At the root of a robot's welded boom, a hinge turns on a fixed 35 mm pin held in a fork with 110 mm between its faces. The boom's two side plates are 4 mm thick with 90 mm between them, and end in a round of 42 mm radius about the pin. This part joins the plates and houses a bronze bush at each end: 2 mm wall, 20 mm long, with a flange 2.5 mm thick that runs against the fork. The pin load reaches 17 kN, and slewing adds 1,650 N m across the hinge. We need 120 a year.

The length follows from the fork: 110 mm less two flanges of 2.5 and 0.5 mm of play at each side leaves 104. The ends then stand 3 mm outside the side plates, which gives the welds a corner to run in.

The bushes need a 39 mm bore. With 55 mm outside, the wall is 8 mm, thick enough to weld to 4 mm plate without closing the bore badly, and the plates keep over 14 mm of metal round it. Bush centres lie 84 mm apart, so slewing presses each with 1,650 / 0.084 = 19.6 kN. With half the 17 kN added, that is at most about 40 MPa on 35 × 20 mm.

It is turned from S355, which welds well to the boom. The bore gets its final size after welding, both ends in one line. A 0.7 mm chamfer at each mouth leads the bushes in.

CAD program (build123d, mm):

```python
"""Boom boss."""

from build123d import *

CHEEK_IN = 55
BOOM_PIN, ARM_PIN, LINK_PIN = 35, 25, 20  # the three pin sizes of the robot's arm; this boss takes the first
BUSH_WALL = 2
BUSH_FLANGE = 2.5
END_PLAY = 0.5


def section(*points):
    """Half the section of a round piece, as (radius, z), to revolve about z."""
    return Face(Wire.make_polygon([(r, 0, z) for r, z in points]))


def boss_d(pin):
    return {BOOM_PIN: 55, ARM_PIN: 45, LINK_PIN: 35}[pin]


def boss_half(fork):
    """Half the length of a boss between the plates of a fork, which leaves room for two bush flanges and the end play."""
    return fork - BUSH_FLANGE - END_PLAY


pin = BOOM_PIN
fork = CHEEK_IN

end, out, bore = boss_half(fork), boss_d(pin) / 2, pin / 2 + BUSH_WALL
half = [(out, end - 0.5), (out - 0.5, end), (bore + 0.7, end), (bore, end - 0.7)]
with BuildPart() as tube:
    revolve(section(*half, *[(r, -z) for r, z in reversed(half)]), Axis.Z)

result = tube.part
```
